Where a 4.8 mm two-core cable enters a brake housing, something must cover the entry, point the cable forward along the motor and keep a tug away from the plug. It sits on a flat side, where it may cover 23.6 mm across and 24 mm along; measured from the front end of that area, the plug's 6.5 mm hole is centred at 10.9 mm, and two M2.5 threads lie at 8.5 mm, 8.5 mm to each side. The cable comes with a moulded-on rubber grommet, D-shaped and 6.4 mm high, with its flat side down, 3.5 mm long, and with wings at its rear end that are 10.4 mm across, 2.2 mm long and 3 mm high. The hood may stand up to 16 mm high, the housing reaches about 95 °C, and 3,000 are needed per year.

PA6-GF30 keeps enough stiffness at 95 °C and moulds in one shot. The hood is 18 x 23 mm at its foot and 9 mm high, with 1.5 mm walls and a sloping roof.

The tug decides the inside. The grommet's wings lie between the front wall, which takes a pull, and a 1.8 mm bulkhead behind them, which takes a push. Only the two cores pass the bulkhead's arch to reach the plug.

The mouth is 0.22 mm smaller than the grommet at its sides and top and squeezes it tight. It is open at the foot with flanks leaning 3°, so the mould needs no slide and the hood drops over a cable that is already plugged in.

Two pockets sink the screw heads to 4.2 mm above the foot, so M2.5 x 8 screws reach 3.8 mm into the housing.

The model, in build123d:

```python
"""Brake hood."""

from math import radians, tan
from build123d import *

CLEARANCE = {2.5: 2.9, 3: 3.4, 4: 4.5, 5: 5.5}
SHUT_OFF = 3  # the lean of an opening's edge, where one half of its mould shuts on the other
HOOD_WALL, HOOD_DRAFT, HOOD_POCKET_W, HOOD_BOSS_W = 1.5, 1.5, 6, 8.2
BRAKE_HOOD = dict(length=18, width=23, waist=23, skirt=4.6, height=9, roof=(1, 15.5, 16), screw=(8.5, 8.5, 4.2), cable=4.8)
GROMMET_WALL = 0.8
GROMMET_L = 4
GROMMET_SQUEEZE = 0.22
BULKHEAD_PLAY, BULKHEAD_T = 0.15, 1.8  # the wall behind each grommet


def slope(height, angle):
    return height * tan(radians(angle))


def hood_body(hood, inset=0):
    """Skirt and hipped roof; x runs from the cable's mouth to the rear."""
    def plan(z, front, rear, width, waist):
        half = [(front + inset, width / 2 - inset), (hood["screw"][0], waist / 2 - inset), (rear - inset, width / 2 - inset)]
        half = half if hood["waist"] > hood["width"] else half[::2]
        with BuildSketch(Plane.XY.offset(z)) as level:
            Polygon(*[(x, -y) for x, y in half], *half[::-1], align=None)
        return level.sketch

    lean, (front, rear, width) = slope(hood["skirt"], HOOD_DRAFT), hood["roof"]
    with BuildPart() as body:
        loft([plan(0, 0, hood["length"], hood["width"], hood["waist"]),
              plan(hood["skirt"] - inset / 4, lean, hood["length"] - lean, hood["width"] - 2 * lean, hood["waist"] - 2 * lean),
              plan(hood["height"] - inset, front, rear, width + inset, width + inset + (hood["waist"] - hood["width"]) / 4)], ruled=True)
    return body.part


def grommet_outline(hood, inset=0):
    """The D of the grommet, its flat side on the brake housing."""
    radius = hood["cable"] / 2 + GROMMET_WALL
    with BuildSketch(Plane.YZ) as shape:
        with Locations((0, radius)):
            Circle(radius - inset)
        Trapezoid(2 * (radius - inset + slope(radius, SHUT_OFF)), radius, 90 - SHUT_OFF, align=(Align.CENTER, Align.MIN))
    return shape.sketch


def hood_room(hood):
    """What the mould's core leaves free: the room for the leads, the corners beside the screw bosses and the mouth.

    A bulkhead stands close behind the grommet and its wings; only the cores pass through its arch.
    """
    along, across, _ = hood["screw"]
    with BuildPart() as room:
        add(hood_body(hood, HOOD_WALL))
        for side in (-1, 1):
            with BuildSketch():
                with Locations((along, side * (across + HOOD_BOSS_W / 2))):
                    Rectangle(HOOD_BOSS_W, 2 * HOOD_BOSS_W)
            extrude(amount=hood["height"], taper=-1, mode=Mode.SUBTRACT)
        with BuildSketch():
            with Locations((GROMMET_L + BULKHEAD_PLAY, 0)):
                Rectangle(BULKHEAD_T, hood["waist"], align=(Align.MIN, Align.CENTER))
        extrude(amount=hood["height"], taper=-1, mode=Mode.SUBTRACT)
        extrude(grommet_outline(hood, GROMMET_SQUEEZE), GROMMET_L, dir=(1, 0, 0))
        extrude(grommet_outline(hood, GROMMET_WALL), GROMMET_L + 2 * BULKHEAD_T, dir=(1, 0, 0))
    return room.part


def hood_pockets(hood):
    along, across, floor = hood["screw"]
    with BuildPart() as pockets:
        for side in (-1, 1):
            with BuildSketch(Plane.XY.offset(floor)):
                with Locations((along, side * (across + HOOD_POCKET_W / 2 - 0.2))):
                    RectangleRounded(HOOD_POCKET_W, 2 * HOOD_POCKET_W - 0.6, HOOD_POCKET_W / 2 - 0.8)
            extrude(amount=hood["height"] - floor, taper=-1)
            with Locations((along, side * across, 0)):
                Cone(CLEARANCE[2.5] / 2 - 0.05, CLEARANCE[2.5] / 2, floor, align=(Align.CENTER, Align.CENTER, Align.MIN))
    return pockets.part


with BuildPart() as hood:
    add(hood_body(BRAKE_HOOD))
    add(hood_room(BRAKE_HOOD), mode=Mode.SUBTRACT)
    add(hood_pockets(BRAKE_HOOD), mode=Mode.SUBTRACT)

result = hood.part
```
